Two small servo boards stand upright, back to back, in a skin-walking robot. We need the piece that ties them together near their lower edges; another piece does so at the top.

Take the datum midway between the boards, at the height of their lower holes. The backs are 2.0 mm apart. Each board is 15 mm long and 0.7 mm thick, with two 1.1 mm holes, 6.1 mm either side of the datum. Round the holes the board material ends 1.5 mm below the hole line; over the middle 8.2 mm of the length it ends 0.5 mm above it. Screw heads on the backs begin 1.4 mm above the line. Below the boards there is free space.

The servos push against each other along the boards with 1 N each. The air may be damp with sweat. The joint is never opened. Ten a year.

The piece has to set a 2.0 mm gap and keep two boards in line under a small shear load. A plain bar does both: 2 mm thick, 2 mm high and 14.8 mm long, just inside the boards' 15 mm.

Four pegs, two a side, enter the holes. At 0.9 mm they leave 0.1 mm all round for epoxy, and at 0.7 mm long they end level with the far face of each board. They locate the boards while the glue sets, so no screws are needed. The bar reaches 1 mm above the hole line, which leaves 0.4 mm to the screw heads.

It is printed in resin by stereolithography, because pegs this small need fine detail and ten pieces would not repay a mould. It stands on its underside in the printer, which keeps support marks off both glue faces.

CAD program (OpenSCAD, mm):

```openscad
// Lower spacer. Its origin is the middle of the underside, 1 mm below the brief's datum; Y runs along the boards and Z up.

$fn = 96;

eps = 0.01;
LEAD_IN = 0.3;
SERVO_BOARD_L = 15;
EAR_HOLE_X = 6.1;
PEG_D = 0.9;
PEG_L = 0.7;
SPACER_T = 2;
SPACER_H = 2;

peg_z = SPACER_H / 2;

// Stands on z = 0, with a root that sinks eps into the bar
module peg() {
    r = PEG_D / 2;
    c = LEAD_IN / 2;
    rotate_extrude()
        polygon([[0, -eps], [r, -eps], [r, PEG_L - c], [r - c, PEG_L], [0, PEG_L]]);
}

module bar() {
    translate([-SPACER_T / 2, -(SERVO_BOARD_L - 0.2) / 2, 0])
        cube([SPACER_T, SERVO_BOARD_L - 0.2, SPACER_H]);
    for (side = [-1, 1], y = [-EAR_HOLE_X, EAR_HOLE_X])
        translate([side * SPACER_T / 2, y, peg_z])
            rotate([0, side * 90, 0])
                peg();
}

bar();
```
